Behind an instrument's 3 mm console panel lies a key board. This part carries the 26 keys between them. A press should take 2 to 4 N. Splashes are likely.

Heights from the board: snap domes crown at 0.36 mm, trip at 2.2 N and sink 0.3 mm; a spacer sheet fills the space around them to 1.0; the panel's back is at 3.0.

The panel's elliptical openings, from the top right key, x to the left and y down: 18 × 13 at (0, 0), (0, 22), (0, 44), (57, 100), (57, 121); five 16 × 9 at y 73, x 38 to 128; twelve 14 × 11 at x 97, 115, 133, y 93 to 141; four 15 × 11, pointing outward, at radius 15 round (7, 105). Panel bosses of 5 mm pass through at (124, 84), (72, 85), (25, 86), (124, 117), (106, 134), (39, 119), (-10, 122), (-11, 64), (14, 33), (-14, 11). Board and spacer share one outline, with corners at (-19, -26), (19, -26), (19, 63), (144, 63), (144, 151), (87, 151), (-19, 128). 1,500 yearly.

Separate keys would leave 26 openings to seal. One compression-moulded silicone mat closes them all, and supplies the return springs as well.

The mat fills the 2 mm between spacer and panel. Round each key it thins to a web of 0.5 mm, which lets the key sink. The keys are 1 mm smaller than their openings, so 0.5 mm is free all round, and they rise 4.5 mm from the mat to stand 1.5 mm proud of the panel.

Under each key a 3 mm plunger ends 0.2 mm above the dome, so the dome is not preloaded by tolerances. Travel is then 0.2 + 0.3 = 0.5 mm. I estimate that the web adds about 1 N to the dome's 2.2 N, so 3.2 N in all; this has to be tested on first mouldings.

That sum leaves out the air under the key. A large key of 160 mm² sinks 0.5 mm and takes 80 mm³ from a pocket of about 450 mm³. In a closed pocket the pressure would rise by some 22 kPa and add about 3.5 N, so the press would come to about 6.7 N and miss the 4 N limit. Channels 1 mm wide and 0.5 mm deep therefore join all 26 pockets on the mat's underside, clear of the boss holes and the outer edge. Together the pockets hold about 9,000 mm³, so the pressure rises by only 0.9 kPa and adds 0.15 N. The press comes to about 3.4 N, within the limit.

Holes of 4.6 mm grip the 5 mm bosses and locate the mat. It is pushed onto them before the panel is laid on the board, or a boss could trap the rim of its hole.

The mat also has to keep splashes from the domes. With loose holes of 5.4 mm and pocket corners of 2.5 mm radius, the hole at (106, 134) would cut 0.17 mm into the pockets under two keys, and water beside that boss would reach their domes. The corners have a radius of 5 mm instead, which leaves 1 mm of wall beside that boss. Loose holes would also leave 0.2 mm round each boss for water to creep through, so they grip. A mat only as thick as its gap would not be pressed to the panel, and water could creep over its edge. A bead 1 mm wide and 0.3 mm high therefore runs along the edge of the top face: the mat is 2.3 mm thick there, and the 2 mm gap squeezes it by 13%.

The model, in build123d:

```python
"""Key mat. Each key stands on a thin web and presses a dome with its plunger.

x runs to the left and y down, as in the brief, but the top right key is at (-187, 44). z is the height from the board.
"""

from math import cos, radians, sin
from build123d import *

ADD = Mode.ADD
CUT = Mode.SUBTRACT


def polar(r, angle, centre=(0, 0)):
    return centre[0] + r * cos(radians(angle)), centre[1] + r * sin(radians(angle))


WALL = 3
SCREEN = (-104, 58)
MAT_T = 3
KEYS = [  # place, width, height
    *[(-187, 44 + 22 * k, 17, 12) for k in (2, 1, 0)],
    *[(SCREEN[0] + 22.5 * k, 117, 15, 8) for k in range(-2, 3)],
    *[(-54 - 18 * i, 137 + 16 * j, 13, 10) for j in range(4) for i in range(3)],
    *[(-130, v, 17, 12) for v in (144, 165)],
    *[(*polar(15, 90 * k, (-180, 149)), *((10, 14) if k % 2 else (14, 10))) for k in range(4)],
]
KEY_OUTLINE = [(-43, 107), (-43, 195), (-100, 195), (-206, 172), (-206, 18), (-168, 18), (-168, 107)]
KEY_SCREWS = [(-63, 128), (-115, 129), (-162, 130), (-63, 161), (-81, 178), (-148, 163), (-197, 166), (-198, 108), (-173, 77), (-201, 55)]
KEY_PLACES, BOSS_HOLE = [key[:2] for key in KEYS], 4.6  # grips a boss of 5
DOME_T = 0.06
DOME_RISE = 0.3
KEY_GAP = 0.2
KEY_SPACER_T = 1
BEAD_W, BEAD_H = 1, 0.3  # drawn free; the panel presses it flat
AIR_CHANNELS = [  # from x to x, from y to y; they join all the pockets
    (-195, -54, 148.5, 149.5), (-149, -59, 116.5, 117.5), (-180.5, -179.5, 44, 164), (-130.5, -129.5, 117, 165),
    *[(x - 0.5, x + 0.5, 137, 185) for x in (-54, -72, -90)],
]


def pull(sketch, amount, draft=0, mode=ADD, on=Plane.XY):
    """Extrudes a sketch from a plane; it narrows by the draft on its way."""
    solids = [Solid.extrude(face, (0, 0, amount)) for face in sketch.faces()]
    if draft:
        solids = [s.draft([f for f in s.faces() if abs(f.normal_at().Z) < 0.5], Plane.XY, draft if amount > 0 else -draft) for s in solids]
    add([on * s for s in solids], mode=mode)


def prism(points, z0, z1, draft=0, r=0, grow=0, mode=ADD, on=Plane.XY):
    with BuildSketch() as s:
        Polygon(*points, align=None)
        if grow:
            offset(amount=grow, kind=Kind.INTERSECTION)
        if r:
            fillet(s.vertices(), r)
    pull(s.sketch, z1 - z0, draft, mode, on.offset(z0))


def block(x0, x1, y0, y1, *args, **more):
    prism([(x0, y0), (x1, y0), (x1, y1), (x0, y1)], *args, **more)


def posts(places, d, z0, z1, draft=0, mode=ADD, on=Plane.XY):
    with BuildSketch() as s:
        with Locations(*places):
            Circle(d / 2)
    pull(s.sketch, z1 - z0, draft, mode, on.offset(z0))


def holes(places, d, z0, z1, draft=0, on=Plane.XY):
    posts(places, d, z0, z1, draft, CUT, on)


def key_shapes(grow, z0, z1, mode=ADD):
    with BuildSketch() as s:
        for u, v, w, h in KEYS:
            with Locations((u, v)):
                Ellipse(w / 2 + grow, h / 2 + grow)
    pull(s.sketch, z1 - z0, mode=mode, on=Plane.XY.offset(z0))


with BuildPart() as p:
    prism(KEY_OUTLINE, KEY_SPACER_T, MAT_T + BEAD_H, r=2)
    prism(KEY_OUTLINE, MAT_T, MAT_T + BEAD_H, r=2 - BEAD_W, grow=-BEAD_W, mode=CUT)  # leaves the bead along the edge
    for u, v, w, h in KEYS:
        block(u - w / 2, u + w / 2, v - h / 2, v + h / 2, 0, MAT_T - 0.5, r=5, grow=1.2, mode=CUT)
    for channel in AIR_CHANNELS:  # cut before the plungers are added, which stand in their way
        block(*channel, 0, KEY_SPACER_T + 0.5, mode=CUT)
    key_shapes(0, MAT_T, MAT_T + WALL + 1.5)
    posts(KEY_PLACES, 3, MAT_T - 0.5, DOME_RISE + DOME_T + KEY_GAP)
    holes(KEY_SCREWS, BOSS_HOLE, 0, MAT_T)

result = p.part
```
